- Lies between a quadcopter's battery and its metal truss; it must keep the soft pouch off the metal edges and stop it from slipping.
- The battery is 16.5 wide and 12 thick and lies from y -25.2 to 38.8 (mm, from the middle of the truss, aft positive). A springy bridge over it has its roof 11.8 above the truss and should be stretched by 0.5 to 1.
- Truss under the battery: a spine 2.8 wide; round nodes of 6 at y ±18; a cross bar from y -3.5 to 3.5, wider than the battery; a tongue 12 wide forward of y -22.5; a bar and tongue aft of y 33.3.
- Walls beside the battery stand at least 16.7 apart.
- The battery is slid in and out by hand for every flight.
- 6,000 a year.

Without a pad the bridge would be stretched by only 12 - 11.8 = 0.2 mm. A 0.5 mm sheet brings that to 0.7 mm, inside the range asked, and puts rubber under the whole contact.

Self-adhesive neoprene grips the pouch and stays on the truss when the battery is pulled out. It is cut in one piece on a steel-rule die, so it goes on in one placing.

The outline follows the truss and overhangs the edges under the battery by 0.5 mm or more, so that no metal edge touches the pouch. A 4 mm strip covers the spine and joins wider patches: 13 mm at the nose, 16.5 mm over the cross bar and at the tail, and 7 x 10 mm over each node. Nothing is wider than the battery, so the pad clears the walls. Outer corners are rounded by 1 mm, since sharp ones would lift first as the battery slides over them.

CAD program (CadQuery, mm):

```python
"""Battery pad. It covers all of the truss that lies under the pack."""

import math
import cadquery as cq

BOARD_PITCH = 25.5  # hole square of the flight controller under the truss, turned by 45 degrees: the truss's round nodes lie over its front and rear holes
BOARD_R = BOARD_PITCH / math.sqrt(2)
NODE_R = 3
CROSS_W = 7
TAIL_BAR_Y = 34.8
TONGUE_W = 12
NOSE_TONGUE = -22.5
PACK_W = 16.5
PACK_FRONT = -25.2
PACK_L = 64
PAD_T, PAD_W = 0.5, 4  # keeps the pouch off the truss and from slipping
PACK_BACK = PACK_FRONT + PACK_L
BOARD_HOLES = [(BOARD_R, 0), (-BOARD_R, 0), (0, BOARD_R), (0, -BOARD_R)]

pad = cq.Workplane(origin=(0, PACK_FRONT, 0)).box(PAD_W, PACK_L, PAD_T, centered=(True, False, False))
for start, end, width in ((PACK_FRONT, NOSE_TONGUE + 1, TONGUE_W + 1), (-CROSS_W / 2 - 0.5, CROSS_W / 2 + 0.5, PACK_W), (TAIL_BAR_Y - 2.5, PACK_BACK, PACK_W)):
    pad = pad.union(cq.Workplane(origin=(0, start, 0)).box(width, end - start, PAD_T, centered=(True, False, False)))
pad = pad.edges("|Z").fillet(1)

nodes = (
    cq.Workplane()
    .pushPoints(BOARD_HOLES[2:])
    .rect(2 * NODE_R + 1, 2 * NODE_R + 4)
    .extrude(PAD_T)
    .edges("|Z")
    .fillet(NODE_R)
)

result = pad.union(nodes)
```
